To correct a gauge's zero we tilt its whole movement slightly. This part carries the movement on the socket and lets it tilt without play.

Coordinates are x, y in mm from the dial's centre, y up.
- **Socket:** flat land 22 mm wide from y = -45 to -38, with a shoulder at -45 and M3 threads at (±6, -41). Above the land the socket steps back 0.2 mm, up to y = -15. Pockets 6 mm across are sunk in this step: 2.2 mm deep at (±6, -27.5) for two screw heads, and 5.3 mm deep at (0, -19) for the zero screw's spring.
- **Movement plate:** lower edge at y = -32, 26 mm wide. Pegs 2.5 mm across and 0.4 mm high at (±7.5, -20); M2 threads at (±6, -27.5), with screws from behind.
- **Zero screw:** M3, passing at (0, -19). A spring 5.6 mm across bears on this part round it with 25 N, against the screw's head.

Travel is ±0.1 mm at the screw, for the life of the gauge, in dry air inside the case. Yearly quantity 8,000.

A pivot would bring play, so the plate itself bends. It is a flat leaf of 0.46 mm 301 spring strip, blanked and pierced in one stroke of a compound die, which also keeps the holes true to each other.

The leaf is free only between the land's edge at y = -38 and the movement's edge at -32. A movement of 0.104 mm at the screw, 16 mm from the middle of that strip, is 0.0065 rad. The bending stress is 190,000 x 0.46 x 0.0065 / (2 x 6) = 47 MPa in the middle and 19/16 of that, 56 MPa, at the land's edge, low for spring steel. It takes about 2 N at the screw, so the 25 N spring stays in command. No hole touches this strip.

The leaf is 22 mm wide and 30 mm long. Its lower end butts on the shoulder, which sets its height. The peg holes have 0.1 mm of play, and the leaf is thicker than the pegs are high, so they don't protrude behind.

The part in CadQuery (millimetres):

```python
"""Zero plate."""

import cadquery as cq

M2_CLEAR = 2.4
M3 = 3
M3_CLEAR = 3.4
CLOSE = 0.1  # play of the holes that locate a piece
SQUARE = 22
STEP_Y = -15
ZERO_Y = -19
LEAF_T, LEAF_ENDS = 0.46, (-45, STEP_Y)  # zero plate; its end butts on a shoulder of the socket
CLAMP_Y, CARRY_Y, FIX_X = -41, -27.5, 6  # its screws
PEGS = [(-7.5, -20), (7.5, -20)]
PEG_D = 2.5
PLATE_CORNER = 2
CLAMP_SCREWS = [(x, CLAMP_Y) for x in (-FIX_X, FIX_X)]
CARRY_SCREWS = [(x, CARRY_Y) for x in (-FIX_X, FIX_X)]

plate = (
    cq.Workplane("XY")
    .center(0, sum(LEAF_ENDS) / 2)
    .rect(SQUARE, LEAF_ENDS[1] - LEAF_ENDS[0])
    .extrude(LEAF_T)
    .edges("|Z")
    .fillet(PLATE_CORNER)
)
holes = (
    cq.Workplane("XY")
    .pushPoints(CLAMP_SCREWS)
    .circle((M3 + CLOSE) / 2)
    .pushPoints(PEGS)
    .circle((PEG_D + CLOSE) / 2)
    .pushPoints([(0, ZERO_Y)])
    .circle(M3_CLEAR / 2)
    .pushPoints(CARRY_SCREWS)
    .circle(M2_CLEAR / 2)
    .extrude(LEAF_T)
)

result = plate.cut(holes)
```
